A robot's fork carries 300 mm silicon wafers of 128 g and grips each by vacuum at two points. Design the pad for one point.

- **Grip:** at least 6 N a pad, with 80 kPa of vacuum.
- **Wafer:** only its back may be touched. The pad must not scratch it or leave metal on it.
- **Tilt:** wafer and fork both sag, so the sealing face must follow by 1° in any direction.
- **Seat:** a round pocket in the 3 mm aluminium fork, 13.8 mm across and 1.6 mm deep. A 4 mm hole in the middle of its floor brings the vacuum.
- **Height:** the sealing face lies 0.6 mm above the fork's top, because the fork works between wafers 10 mm apart.
- **Keeping:** it must seal in the pocket and stay there without a wafer, yet come out for replacement.
- **Number:** 80 a year.

- **Material and process:** PEEK, turned from rod. It is softer than silicon and brings no metal to the wafer. Eighty a year wouldn't pay for a mould.
- **Cup:** 11 across and 0.3 deep. π/4 x 11² x 0.08 N/mm² gives 7.6 N, over the 6 asked. A rim 1.2 wide is left to seal.
- **Ball:** the underside bulges as part of a ball of radius 5, which sits on the edge of the fork's 4 mm hole. This sets the rim 0.6 above the fork and keeps the disc 0.2 off the pocket's floor, so the pad can rock.
- **Disc 13.4:** it has 0.2 of room all round. It tilts about 1.7° (0.2 / 6.7) before its edge meets the pocket's floor.
- **Groove:** 12.1 at its root and 1.1 wide, for a 12 x 1 O-ring. The pocket leaves the ring 0.85, a squeeze of 15%. It holds the pad and gives when the pad tilts. This sets the ball's radius. With 10 the pad would turn about a point 8.6 above the ring and shift by 0.15 there at 1°, which would use up the squeeze on one side, and the ring wouldn't seal. With 5 the point lies 3.4 above the ring and the pad shifts by only 0.06, which leaves 0.09 of squeeze. The seal at full tilt is still to be tested.
- **Bore 2:** it leads the vacuum into the cup.

The part in CadQuery (millimetres):

```python
"""Vacuum pad."""

import math
import cadquery as cq

PAD_PROUD = 0.6
PAD, PAD_POCKET, PAD_CUP, PAD_BORE = (13.4, 2), (13.8, 1.6), (11, 0.3), 2  # diameters and depths
PAD_BALL_R = 5
PAD_SOCKET = 4
PAD_GROOVE = (12.1, 1.1)

# Tilts on its ball until its rim, on z = 0, seals on the wafer's back; an O-ring seals and holds it in the fork
(d, t), (root, width) = PAD, PAD_GROOVE
ball_z = math.sqrt(PAD_BALL_R ** 2 - (PAD_SOCKET / 2) ** 2) - PAD_PROUD - PAD_POCKET[1]
ball = (
    cq.Workplane("XY", origin=(0, 0, ball_z))
    .sphere(PAD_BALL_R)
    .intersect(cq.Workplane("XY", origin=(0, 0, -t)).circle(d / 2).extrude(-t))
)
groove = cq.Workplane("XY", origin=(0, 0, -(t + width) / 2)).circle(d).circle(root / 2).extrude(width)

result = (
    cq.Workplane("XY")
    .circle(d / 2)
    .extrude(-t)
    .union(ball)
    .cut(groove)
    .faces(">Z")
    .workplane(origin=(0, 0, 0))
    .cboreHole(PAD_BORE, PAD_CUP[0], PAD_CUP[1])
)
```
